A six-armed cargo drone has a centre frame of two horizontal plates. Between neighbouring arms, an upright member must tie the plates together so that they act as one deep beam.

- The plates' facing sides are 88 mm apart. Both are 2.28 mm thick.
- Each plate offers two 4.5 mm holes for M4 screws, 98 mm either side of the member's middle and on its centre plane.
- Worst load: one arm's full thrust, 250 N, crossing to the next arm as vertical shear.
- Mass counts against flight time.
- It stands inside a vented body and may get damp.
- 240 are needed a year.

The load is small, so the screws set most of the sizes. I laser-cut the web from 6.35 mm 7075 plate and tap its edges in a jig. That thickness leaves 1.2 mm of metal on each side of an M4 thread.

The outline is two crossed diagonals with a pad at each corner. Each pad is 14 mm wide and 17 mm high, which holds 11.5 mm of full thread and the tap's run-out.

The diagonals rise at about 18.5°, so 250 N of shear puts 250 / (2 × 0.317) = 394 N in each. A bar 7 mm high, measured upright, has a section of about 42 mm², so the direct stress is 9 MPa. Bending adds to it, because the bars' centre lines pass about 11 mm short of the plates at the screws. If the plates take none of that moment, each corner carries a level force of 250 × 196 / (2 × 88) = 278 N beside its 125 N of the shear. The bar's centre line meets the pad 13.5 mm from the plate and 7 mm from the screw's axis, so the moment there is 278 × 13.5 - 125 × 7 = 2,900 N mm. On a section modulus of 47 mm³ that is 62 MPa. The sum, about 70 MPa, is less than a sixth of the 460 MPa at which 7075-T6 yields. A solid plate would add mass for nothing. The web is 210 mm long. Tumbling takes off the burrs, and anodising protects it from damp.

The part in FreeCAD (millimetres):

```python
"""Side web, drawn lying flat: +y points up in the frame, and z starts on one face, so the centre plane is at SIDE_WEB_T / 2."""

import math
import FreeCAD as App
import Part
from FreeCAD import Vector

PITCH = {3: 0.5, 4: 0.7, 5: 0.8, 6: 1, 8: 1.25}

FRAME_GAP = 88


def edge_taps(d, places, z=0):
    """Threads in the upper (1) and lower (-1) edge of a piece that stands between the two plates."""
    return [(Vector(x, s * FRAME_GAP / 2, z), Vector(0, -s, 0), d, 11.5) for x, s in places]


WEB_PAD = 17
SIDE_WEB_L = 210
SIDE_WEB_T = 6.35
SIDE_WEB_TAPS = (-98, 98)
SIDE_WEB_PAD, SIDE_WEB_BAR = 14, 7
SIDE_WEB_HOLES = edge_taps(4, [(x, s) for x in SIDE_WEB_TAPS for s in (1, -1)], SIDE_WEB_T / 2)


def outline(points):
    """A face from its corners; a third number is that corner's radius."""
    corners = []
    for i, (x, y, r) in enumerate(points):
        p = Vector(x, y, 0)
        before = (Vector(*points[i - 1][:2], 0) - p).normalize()
        after = (Vector(*points[(i + 1) % len(points)][:2], 0) - p).normalize()
        half = before.getAngle(after) / 2
        reach = r / math.tan(half)
        middle = p + (before + after).normalize() * (r / math.sin(half) - r)
        corners.append((p + before * reach, middle, p + after * reach))
    edges = []
    for i, (start, middle, end) in enumerate(corners):
        edges.append(Part.LineSegment(corners[i - 1][2], start).toShape())
        edges.append(Part.Arc(start, middle, end).toShape())
    return Part.Face(Part.Wire(edges))


def drill(part, holes):
    """Blind tapped holes, each from a point along a direction, drilled three pitches deeper than the thread."""
    tools = []
    for at, along, d, depth in holes:
        core = (d - PITCH[d]) / 2
        bottom = depth + 3 * PITCH[d]
        profile = [(0, -0.5), (d / 2, -0.5), (d / 2, depth), (core, depth), (core, bottom), (0, bottom + 0.6 * core), (0, -0.5)]
        face = Part.Face(Part.makePolygon([Vector(r, 0, h) for r, h in profile]))
        tool = face.revolve(Vector(0, 0, 0), Vector(0, 0, 1), 360)
        tool.Placement = App.Placement(at, App.Rotation(Vector(0, 0, 1), along))
        tools.append(tool)
    return part.cut(tools)


def cross_brace(length, pad, bar, knot=0):
    """Two diagonals, each bar high, that meet at the knot, with a pad at each corner for the screws from both plates."""
    x, y = length / 2 - pad, FRAME_GAP / 2 - WEB_PAD
    quarter = [(x, y, 1.5), (length / 2, y, 1.5), (length / 2, FRAME_GAP / 2, 1), (x, FRAME_GAP / 2, 1), (x, y + bar, 2)]
    right, left = ([*((u, -v, r) for u, v, r in quarter[::-1]), (at + bar / 2 * (x - at) / (y + bar / 2), 0, 2), *quarter, (at, bar / 2, 6)] for at in (knot, -knot))
    return outline(right + [(-u, -v, r) for u, v, r in left])


def side_web_face():
    return cross_brace(SIDE_WEB_L, SIDE_WEB_PAD, SIDE_WEB_BAR)


web = side_web_face().extrude(Vector(0, 0, SIDE_WEB_T))
web = drill(web, SIDE_WEB_HOLES)

result = web
Part.show(result)
```
